In a servo motor's winding, coil heads of different phases cross at both ends of the core, with up to 600 V between them. We need a barrier wherever they nearly touch.

Radii are from the motor's axis; angles are from the middle of the wire bundle that leaves the slot under the crossing. The heads lie in three tiers along the shaft, 0.3 mm apart, between radius 53.5 and 61. Two heads overlap from 7° on one side of the bundle to 27° on the other, and at the motor's other end the sides are swapped. The bundle itself is 14° wide and starts at radius 45. The outermost tier also reaches in to 45, so it passes over the bundle's end.

The barrier goes in by hand from outside, before impregnation, and sees 155 °C. There are twelve such places in a motor, 60,000 a year.

The gap between tiers is 0.3 mm, so the barrier is a flat piece of polyester laminate of that thickness, cut in one stroke on a steel-rule die.

Its main part is an arc from radius 53 to 61 that spans 60°. The overlap needs 27° on one side only, but I give it 30° on both. One shape then serves both ends of the motor, and the winder can't put it in the wrong way round.

A tongue in the middle runs inward to radius 44 and covers the bundle's end, which the outermost tier crosses. The bundle is 11 mm wide at its inner edge and the tongue 17, so it stands about 3 mm over on each side there. Resin fixes it, so it needs no holes or tabs.

CAD program (build123d, mm):

```python
"""Phase separator. It lies where the heads of two phases cross, its tongue over the end of the inner one's bundle."""

from math import cos, radians, sin
from build123d import *

sheet_t, sheets = 0.5, 160
core_l = sheet_t * sheets
stator = dict(d=130, shrink=0.24, bore=80, tooth=6.5, mouth=3, neck=41.3, floor=53, notch_w=4, notch_r=63, lining=0.3,
              bundle_in=45, heads=[(53.5, 12), (53.5, 12), (45, 6)], head_out=61, head_gap=3.5, tier_gap=0.3, link=1.2, length=core_l)
separator_in, separator_arc, separator_tongue, separator_from = 53, 60, 17, stator["bundle_in"] - 1


def polar(r, angle):
    return r * cos(radians(angle)), r * sin(radians(angle))


def sector(r0, r1, start, end):
    with BuildSketch() as sketch:
        with BuildLine():
            CenterArc((0, 0), r0, start, end - start)
            CenterArc((0, 0), r1, start, end - start)
            Line(polar(r0, start), polar(r1, start))
            Line(polar(r0, end), polar(r1, end))
        make_face()
    return sketch.sketch


with BuildPart() as separator:
    with BuildSketch():
        add(sector(separator_in, stator["head_out"], -separator_arc / 2, separator_arc / 2))
        with Locations((separator_from, 0)):
            Rectangle(12, separator_tongue, align=(Align.MIN, Align.CENTER))
    extrude(amount=stator["tier_gap"])

result = separator.part
```
